The swinging arms of a paving clamp turn on steel pins in dry bushes. Each pin must neither turn nor creep out of its plates. This part, fixed to the pin's end, holds it to the plate beside it.

- Pin: 19.9 mm across, weldable steel, standing 7.8 mm out of the plate.
- The plate has an M5 thread, 34 mm from the pin's axis.
- Bush friction tries to turn the pin with up to 16 Nm.
- The pin must come out with one common spanner, for changing bushes.
- Mud and vibration.
- 900 a year.

At 34 mm from the axis, 16 Nm becomes 470 N on the M5 screw. In 4.8 mm plate that is about 20 MPa of bearing pressure, so thickness is set by welding and handling more than by load.

The outline is a belt round two circles, 19 mm in radius at the pin and 11 mm at the screw. That leaves 8.9 mm of metal round the pin's hole and 8.2 mm round the screw's. It is laser-cut from S355 with both holes.

The 20.2 mm hole slips over the pin, which stands 3 mm proud of the flag and gives a corner for the weld. The pin turns freely until its screw is in, so the flag may be welded on at any angle about it. The screw's hole is 5.5 mm, which takes up the 0.15 mm by which the flag can sit off the pin's centre. Once that screw is out, the flag serves as a grip for pulling the pin.

The model, in CadQuery:

```python
"""Pin flag."""

import math
import cadquery as cq

T5 = 4.76
CLEAR = {4: 4.5, 5: 5.5, 6: 6.6, 8: 9, 10: 11, 12: 13.5, 16: 17.5, 20: 22}  # clearance holes, ISO 273 medium
WELD_GAP = 0.2  # added to the pin's nominal diameter for its laser-cut hole
PIVOT_D = 20
FLAG_R = 19
FLAG_REACH = 34
TIP_R = 11

# the straight sides are tangent to both round ends
tilt = math.asin((FLAG_R - TIP_R) / FLAG_REACH)
base_x, base_y = FLAG_R * math.cos(tilt), FLAG_R * math.sin(tilt)
tip_x, tip_y = TIP_R * math.cos(tilt), FLAG_REACH + TIP_R * math.sin(tilt)

result = (
    cq.Workplane("YZ")
    .moveTo(base_x, base_y)
    .lineTo(tip_x, tip_y)
    .threePointArc((0, FLAG_REACH + TIP_R), (-tip_x, tip_y))
    .lineTo(-base_x, base_y)
    .threePointArc((0, -FLAG_R), (base_x, base_y))
    .close()
    .moveTo(0, 0)
    .circle((PIVOT_D + WELD_GAP) / 2)
    .moveTo(0, FLAG_REACH)
    .circle(CLEAR[5] / 2)
    .extrude(T5 / 2, both=True)
)
```
